Background: the tilting drum in a robot's wrist has a cross bore whose rear end must be closed oil-tight, yet be opened for service through a slot only 25 mm wide.
- Datum: a shoulder in the bore, with z pointing outward.
- Bore: Ø37 from z 0 to 3.5, then Ø38 to z 8.
- Closure: a bought rubber-coated cap, 24 mm across and 7 mm deep, hollow to Ø21 on its inner side.
- Through the same opening go a Ø20 washer and an M6 screw. Once fitted, they reach z 4.6.
- The drum turns in a room of 51 mm radius, about an axis 37 mm behind the datum.
- This part stays in the drum for life. The drum is of C45 steel.
- Gear oil, up to 60 °C; 1,500 a year.

The cap has to pass a 25 mm slot, but the bore is 37 mm. A ring that stays in the drum bridges the difference, so service needs only the small cap taken out.

I turn it from C45, the same steel as the drum, so the fit does not loosen with heat. Its Ø37.06 rim is 3.5 mm long and presses 0.06 mm tight against the shoulder. That holds it and keeps the oil in without a thread or a seal. Outside the rim it steps down to Ø29.

The cap's seat is Ø24 and 7 mm deep, with a small lead-in. A 1 mm lip at its bottom stops the cap at the right depth. The lip is bored to Ø22, so the 20 mm washer and its screw go through after the ring is in. The ring ends at z 8, well inside the room. Blackening is enough on the inner side, which lies in oil. The outer end stands in the air that the slot lets in, so it gets a film of grease at assembly and whenever the cap is changed.

The part in CadQuery (millimetres):

```python
"""Cap ring. Here z = 0 is the drum's axis and +z points into the drum: the shoulder is at z = -37, and the outer end at z = -45."""

import cadquery as cq

CAP_HEIGHT = 7
CAP_RING_SEAT = (37, -37)
CAP_RING_END = CAP_RING_SEAT[1] - 1 - CAP_HEIGHT
CAP_RING_RADIUS = (CAP_RING_SEAT[0] + 0.06) / 2
CHAMFER = 0.3

# (radius, level)
CAP_RING_PROFILE = [
    (11, CAP_RING_END + CAP_HEIGHT),
    (12, CAP_RING_END + CAP_HEIGHT),
    (12, CAP_RING_END + 0.5),
    (12.5, CAP_RING_END),
    (29 / 2 - CHAMFER, CAP_RING_END),
    (29 / 2, CAP_RING_END + CHAMFER),
    (29 / 2, -40.5),
    (CAP_RING_RADIUS - CHAMFER, -40.5),
    (CAP_RING_RADIUS, -40.5 + CHAMFER),
    (CAP_RING_RADIUS, CAP_RING_SEAT[1] - CHAMFER),
    (CAP_RING_RADIUS - CHAMFER, CAP_RING_SEAT[1]),
    (11, CAP_RING_SEAT[1]),
]

result = cq.Workplane("XZ").polyline(CAP_RING_PROFILE).close().revolve(360, (0, 0), (0, 1))
```
